A drone's arm folds at a hinge, and in flight this ring has to make the joint rigid. The user turns it a quarter turn with a wet or gloved hand, at about 1 N m, then slides it outward along the arm.

Datum: the locked ring's inboard end, on the arm axis. It fits over two neighbours that share one taper, 31.6 mm across at the datum and shrinking outward at 3 degrees a side. The fixed one ends at 19 mm; the moving one is tapered from 20 to 40 mm. The fixed one has two opposed ramp grooves, 13.35 mm from the axis at their floor, with flanks at 10 degrees that pass 3 mm from the datum at mid-groove. It also carries a spring ball, in line with the middle of one groove and 8 mm from the datum, which reaches 15.8 mm from the axis and should click when locked. A quarter turn from the locked position, both neighbours leave two opposed lanes for lugs that come no nearer to the axis than 13.3 mm, and the moving one ends the slide after 29 mm.

The joint passes 11.6 N m of bending at 19 mm. We need 80,000 a year.

A 40 mm sleeve covers all of the shared taper, about half on each neighbour, so it carries the bending as a couple between them. Its bore has the same 3 degrees a side and wedges out the play.

Two lugs do the pulling. They are 8 mm wide, with flat inner faces 13.5 mm from the axis and flanks at the ramps' 10 degrees. The turn therefore becomes an axial pull onto the taper.

It is injection moulded in PA6-GF30. The lugs would be undercuts, so a relief runs from each one to the outboard end, and the mould reaches them through it. The reliefs widen at 3.5 degrees a side so that the steel shuts cleanly. One of them also takes the spring ball. They thin the wall to about 1.2 mm at the outboard end, where it is otherwise thickest.

Twelve ribs and a 38 mm flange at the inboard end give a gloved hand its grip.

The part in build123d (millimetres):

```python
"""Lock sleeve."""

from math import atan2, copysign, cos, radians, tan
from build123d import *

BORE_DRAFT = 0.6
SHUT_OFF = 3.5  # the lean of an edge at which a mould's halves shut on each other
SLEEVE_X = 25
SLEEVE_D = 38
SLEEVE_L = 40
CONE_D = 31.6
CONE = 3
LUG_R = 13.5
LUG_L = 3
LUG_SPAN = (-1.2, 6.8)
RAMP = 10
CUT = Mode.SUBTRACT
FRONT = Plane.XZ


def rect(w, h, r=0, x=0, y=0):
    return [(x + i * w / 2, y + j * h / 2, r) for i, j in ((-1, -1), (1, -1), (1, 1), (-1, 1))]


def outline(corners, z=0, inset=0, on=Plane.XY):
    """A sketch through rounded corners, inset from them, at height z over a plane."""
    points = [Vector(c[0], c[1], z) for c in corners]
    sense = copysign(1, sum(p.cross(q).Z for p, q in zip(points, points[1:] + points[:1])))
    bends = []
    for k, p in enumerate(points):
        a, b = (p - points[k - 1]).normalized(), (points[(k + 1) % len(points)] - p).normalized()
        turn = atan2(a.cross(b).Z, a.dot(b)) * sense
        p = p + Vector(-a.Y - b.Y, a.X + b.X) * (sense * inset / (1 + a.dot(b)))
        if len(corners[k]) < 3 or not corners[k][2]:
            bends.append([p])
            continue
        r = max(corners[k][2] - inset * copysign(1, turn), 0.2)
        reach = r * tan(abs(turn) / 2)
        bends.append([p - a * reach, p + (b - a).normalized() * (r / cos(turn / 2) - r), p + b * reach])
    edges = []
    for bend, following in zip(bends, bends[1:] + bends[:1]):
        if len(bend) == 3:
            edges.append(Edge.make_three_point_arc(*bend))
        if (following[0] - bend[-1]).length > 1e-5:
            edges.append(Edge.make_line(bend[-1], following[0]))
    return on.from_local_coords(Face(Wire(edges)))


def profile(corners):
    """The half section (radius, z) of a round piece."""
    return outline(corners, on=FRONT)


def prism(corners, z0, z1, draft=0, inset=0, on=Plane.XY, edge=0):
    """An outline extruded from z0 to z1, narrowing by the draft, with its far edge rounded."""
    near = outline(corners, z0, inset, on)
    if draft:
        far = outline(corners, z1, inset + abs(z1 - z0) * tan(radians(draft)), on)
        solid = Solid.make_loft([near.outer_wire(), far.outer_wire()], ruled=True)
    else:
        solid = Solid.extrude(near, on.z_dir * (z1 - z0))
    if edge:
        solid = solid.fillet(edge, solid.faces().sort_by(Axis(on.origin, on.z_dir * (z1 - z0)))[-1].edges())
    return solid


def peg(d, z0, z1, draft=0, at=(0, 0), on=Plane.XY):
    """A boss or hole of diameter d at z0, narrowing by the draft toward z1."""
    base = Plane(on.from_local_coords((*at, z0)), x_dir=on.x_dir, z_dir=on.z_dir * (z1 - z0))
    height = abs(z1 - z0)
    if draft:
        return Solid.make_cone(d / 2, d / 2 - height * tan(radians(draft)), height, base)
    return Solid.make_cylinder(d / 2, height, base)


def cone_r(x):
    """The radius of the taper that both neighbours share; x runs outward along the arm, and the datum is at x = SLEEVE_X."""
    return CONE_D / 2 - (x - SLEEVE_X) * tan(radians(CONE))


def ramp_x(y):
    """The flank, on the same x, against which the lug at +Y draws the sleeve onto its taper; y is the sleeve's own x."""
    return SLEEVE_X + LUG_L + y * tan(radians(RAMP))


def lug_channels(more=0):
    """The reliefs in the bore through which the lugs are moulded; the spring ball clicks into the one at +Y."""
    strip = prism([(LUG_SPAN[0], 9), (LUG_SPAN[1], 9), (LUG_SPAN[1], 20), (LUG_SPAN[0], 20)], LUG_L - 0.5, SLEEVE_L, -SHUT_OFF)
    channel = (strip & peg(CONE_D - 0.15 + more, 0, SLEEVE_L, -BORE_DRAFT)) - lug_wedge(-10, 10, 0)
    return [channel, channel.rotate(Axis.Z, 180)]


def lug_wedge(x0, x1, face):
    """What lies under the ramp, in the sleeve's own axes."""
    return prism([(x0, 0), (x1, 0), *((x, ramp_x(x) - SLEEVE_X) for x in (x1, x0))], -face, -CONE_D / 2 - 0.2, on=FRONT)


with BuildPart() as sleeve:
    revolve(profile([(CONE_D / 2, 0), (SLEEVE_D / 2, 0), (SLEEVE_D / 2 - 0.1, 2.5), (17.9, 3), (17.55, SLEEVE_L - 4),
                     (17.3, SLEEVE_L), (cone_r(SLEEVE_X + SLEEVE_L), SLEEVE_L)]), Axis.Z)
    ribs = [outline(rect(2.2, 5, 0.6, 17.7), 2), outline(rect(2, 4.2, 0.6, 17.45), SLEEVE_L - 8),
            outline(rect(1.3, 3.4, 0.6, 16.7), SLEEVE_L - 3.5)]
    with PolarLocations(0, 12):
        add(Solid.make_loft([rib.outer_wire() for rib in ribs], ruled=True))
    with PolarLocations(0, 2):  # ramped bayonet lugs
        add(lug_wedge(*LUG_SPAN, LUG_R))
    add(lug_channels(), mode=CUT)

result = sleeve.part
```
